This is the insulating body of a two-blade mains outlet (NEMA 1-15, blades 6.35 x 1.5 mm at 12.7 mm centres, up to 18 mm long, 3.2 A), fitted from above into a 13.1 x 21.7 mm cut-out in a 0.91 mm steel roof and held there against a plug pulled with 30 N. Measured from the roof's top at the cut-out's centre, it carries a face plate of 11.2 x 20 x 2 mm whose underside lies at +1 mm and whose 3 mm central stem is headed over below the body. It also holds two bronze contacts: their straight legs, 9.8 mm wide and 0.61 mm thick, stand 5.3 mm either side of the centre and flare in to 4.1 mm at their tips, which end at -3.8 mm, their jaws reach out to 9.4 mm, and their 2.8 mm solder tails leave downward, 3.5 mm off the centre line on opposite sides. Two guards under the face plate, 8 x 1.3 mm and centred 4.6 mm either side of the centre, enter the body down to -3.6 mm and keep the contacts from rising with the plug. There is 25 mm of free depth under the roof, and 6,000 are needed a year.

Live contacts sit in this part, so it is injection moulded in flame-retardant polycarbonate, which is also tough enough for snap arms.

A 16 x 24.5 mm bezel covers the cut-out's edge, and a 12.8 x 21.4 mm body passes through it with 0.15 mm a side. Two arms, 3 mm wide, 1.8 mm thick and 13 mm long, are rooted near the bottom. Their barbs reach 0.6 mm past the cut-out's edge and catch under the roof with 0.2 mm of play. Pushing the body in strains them by 1.5 x 1.8 x 0.6 / 13² = 1%. The 30 N pull puts about 8 MPa on the barbs.

Each contact has its own cell, 18.5 mm deep, with grooves that hold both edges of the straight leg. The 1.5 mm floor has a slot for each tail and a hole for the stem.

The walls have 0.5 degrees of draft. The arms need two side slides in the mould.

The part in CadQuery (millimetres):

```python
"""Outlet body."""

import cadquery as cq

SIDES = (-1, 1)
DRAFT = 0.5
SHEET = 0.91
BLADE_T = 1.5
BLADE_PITCH = 12.7
BEZEL, BEZEL_H = (16, 24.5), 2.5
FACE = (11.2, 20)
FACE_Z = 1
FACE_T = 2
CUTOUT = (13.1, 21.7)
POCKET = (8.7, 5.9)
POCKET_DEPTH = 17.5
OUTLET_FLOOR = 1.5
OUTLET_X = CUTOUT[0] / 2 - 0.15
ARM_W, ARM_T, ARM_L, ARM_SLIT, ARM_GRIP, BARB = 3, 1.8, 13, 1, SHEET + 0.2, 0.6
STEM_D = 3
LEAF_T = 0.61
LEAF_W = 9.8
TAIL_W = 2.8
LEAF_Y = (BLADE_PITCH - BLADE_T - LEAF_T) / 2
LEAF_TOP = FACE_Z + FACE_T - 6.9
TAIL_X = (LEAF_W - TAIL_W) / 2

middle = ARM_W + 2 * ARM_SLIT
cell_depth = FACE_Z + POCKET_DEPTH

bezel = (
    cq.Workplane("XY")
    .placeSketch(cq.Sketch().rect(*BEZEL).vertices().fillet(1.5))
    .extrude(BEZEL_H, taper=8)
    .faces(">Z")
    .edges()
    .fillet(0.7)
)
housing = (
    cq.Workplane("XY")
    .placeSketch(cq.Sketch().rect(2 * OUTLET_X, CUTOUT[1] - 0.3).vertices().fillet(0.8))
    .extrude(-POCKET_DEPTH - OUTLET_FLOOR, taper=DRAFT)
)
body = bezel.union(housing).cut(
    cq.Workplane("XY", origin=(0, 0, FACE_Z)).box(
        FACE[0] + 0.2, FACE[1] + 0.2, FACE_T, centered=(True, True, False)
    )
)

# a cell for each contact, and room for the snap arms between them
arm_room = (
    cq.Workplane("XY", origin=(0, 0, FACE_Z))
    .rect(2 * (OUTLET_X - ARM_T), middle + 0.3)
    .extrude(-cell_depth, taper=DRAFT)
)
cells = (
    cq.Workplane("XY", origin=(0, 0, FACE_Z))
    .placeSketch(
        cq.Sketch()
        .rarray(1, BLADE_PITCH + 0.7, 1, 2)
        .rect(*POCKET)
        .reset()
        .vertices()
        .fillet(0.2)
    )
    .extrude(-cell_depth, taper=DRAFT)
)
# grooves hold both edges of the straight leg
grooves = (
    cq.Workplane("XY", origin=(0, 0, FACE_Z))
    .rarray(1, 2 * LEAF_Y, 1, 2)
    .rect(LEAF_W + 0.6, LEAF_T + 0.5)
    .extrude(-cell_depth, taper=DRAFT)
)
# room for its flared tip
tip_room = (
    cq.Workplane("XY", origin=(0, 0, FACE_Z))
    .rarray(1, 2 * LEAF_Y - 1.5, 1, 2)
    .rect(LEAF_W + 0.6, 1.5)
    .extrude(LEAF_TOP - 2.8 - FACE_Z, taper=DRAFT)
)
body = body.cut(arm_room).cut(cells).cut(grooves).cut(tip_room)

tails = (
    cq.Workplane("XY", origin=(0, 0, -POCKET_DEPTH))
    .pushPoints([(s * TAIL_X, s * LEAF_Y) for s in SIDES])
    .rect(TAIL_W + 0.3, 1.2)
    .extrude(-OUTLET_FLOOR)
)
stem = cq.Workplane("XY").circle(STEM_D / 2 + 0.1).extrude(30, both=True)
body = body.cut(tails).cut(stem)

arms = (
    cq.Workplane("YZ")
    .center(0, -ARM_GRIP - ARM_L / 2)
    .rect(ARM_W, ARM_L)
    .extrude(OUTLET_X + 1, both=True)
)
slits = (
    cq.Workplane("YZ")
    .center(0, -(ARM_L + ARM_GRIP) / 2)
    .rect(middle, ARM_L + ARM_GRIP)
    .extrude(OUTLET_X + 1, both=True)
    .cut(arms)
)
body = body.cut(slits)

root, tip = OUTLET_X - 0.5, CUTOUT[0] / 2 + BARB
barb = (
    cq.Workplane("XZ")
    .polyline([(root, -ARM_GRIP), (root, -6), (tip, -ARM_GRIP - 0.5), (tip, -ARM_GRIP)])
    .close()
    .extrude(ARM_W / 2, both=True)
)
body = body.union(barb).union(barb.mirror("YZ"))

result = body
```
